A portable air conditioner draws its room air through the front. This panel is the intake and hides the filter. Positions are from the floor under the middle of the front face: x right, y back, z up.

- Front face on y = 0, between a lower panel ending at z = 433 and an upper one starting at z = 1006.
- It is held by the side panels, whose outer faces are at x = ±262 and start at y = 16. They will be drilled to suit.
- The filter's front is at y = 13, over x = ±212 and z = 471 to 961. Below it, a tray wall stands at y = 15.5. Above the filter, a baffle at y = 17 closes the way to the coil.
- Pass 900 m³/h at a mean speed of 7 m/s or less.
- No 12.5 mm ball may pass.
- It comes off with hand tools for filter cleaning, and takes knocks in hire use.
- 600 a year.

The panel needs many like openings, so I punch it on a turret from 1 mm DC01 steel, fold it and powder coat it. One louvre tool makes all eleven, at 45 mm pitch. Each slot is 453 × 25 mm, which leaves 20 mm of flat sheet between slots.

The filter sets the depth. Each blade is hinged at its lower edge and reaches y = 12, 1 mm short of the filter. That leaves a throat of 9.2 mm between blade and sheet, too small for the ball. The top louvre opens at z = 962.5, above the filter and in front of the baffle, so I don't count it. The area of the other ten is 10 × 9.2 × 442 mm = 0.041 m², so 0.25 m³/s passes at about 6.1 m/s. More lift would be better for the air, but there is no room for it.

The sides fold back 38 mm over the side panels and take three screws each. Returns of 15 mm stiffen the top and bottom edges; the lower one ends 0.5 mm short of the tray wall's face.

The model, in CadQuery:

```python
"""Louvre panel."""

import cadquery as cq

WIDTH = 526
T = 1
RELIEF = 3
OUT = WIDTH / 2
FRONT_LAP = 38
LAP_CHAMFER = 8
UPPER_Z = (435, 1005)
UPPER_RETURN = 15
LOUVRE_L, LOUVRE_W, LOUVRE_PITCH, LOUVRES, LOUVRE_MID = 453, 25, 45, 11, 725
LOUVRE_ROWS = [LOUVRE_MID + LOUVRE_PITCH * (i - LOUVRES // 2) for i in range(LOUVRES)]
LOUVRE_H = 11  # the louvre tool closes the ends of each blade
CLEAR = 4.5
SCREWS = [(30, 480), (30, 720), (30, 960)]

low, high = UPPER_Z


def channel(plane, width, rim, length):
    """A bent U, centred on the panel, with its floor at the front and its legs reaching back to the rim."""
    w = width / 2
    return (
        cq.Workplane(plane, origin=(0, 0, (low + high) / 2))
        .moveTo(-w, rim)
        .lineTo(-w, 2 * T)
        .tangentArcPoint((2 * T, -2 * T))
        .lineTo(w - 2 * T, 0)
        .tangentArcPoint((2 * T, 2 * T))
        .lineTo(w, rim)
        .lineTo(w - T, rim)
        .lineTo(w - T, 2 * T)
        .tangentArcPoint((-T, -T))
        .lineTo(-w + 2 * T, T)
        .tangentArcPoint((-T, T))
        .lineTo(-w + T, rim)
        .close()
        .extrude(length / 2, both=True)
    )


# hinged at its lower edge, it leans into the cabinet
blade = (
    cq.Workplane("YZ")
    .polyline([(0, -LOUVRE_W / 2), (LOUVRE_H, LOUVRE_W / 2), (0, LOUVRE_W / 2)])
    .close()
    .extrude(LOUVRE_L / 2, both=True)
)
blade_ends = (
    cq.Workplane("XY")
    .polyline([
        (-LOUVRE_L / 2, 0),
        (LOUVRE_L / 2, 0),
        (LOUVRE_L / 2 - LOUVRE_H, LOUVRE_H),
        (-LOUVRE_L / 2 + LOUVRE_H, LOUVRE_H),
    ])
    .close()
    .extrude(LOUVRE_W, both=True)
)
blade = blade.intersect(blade_ends)

panel = (
    channel("XY", WIDTH, FRONT_LAP, high - low - 2 * RELIEF)
    .edges("|X")
    .edges(">Y")
    .chamfer(LAP_CHAMFER)
)
panel = panel.union(channel("ZY", high - low, UPPER_RETURN, WIDTH - 2 * RELIEF))

for z in LOUVRE_ROWS:
    panel = panel.union(blade.translate((0, T, z))).cut(blade.translate((0, 0, z)))

screw_holes = (
    cq.Workplane("YZ")
    .pushPoints(SCREWS)
    .circle(CLEAR / 2)
    .extrude(OUT + 5, both=True)
)

result = panel.cut(screw_holes)
```
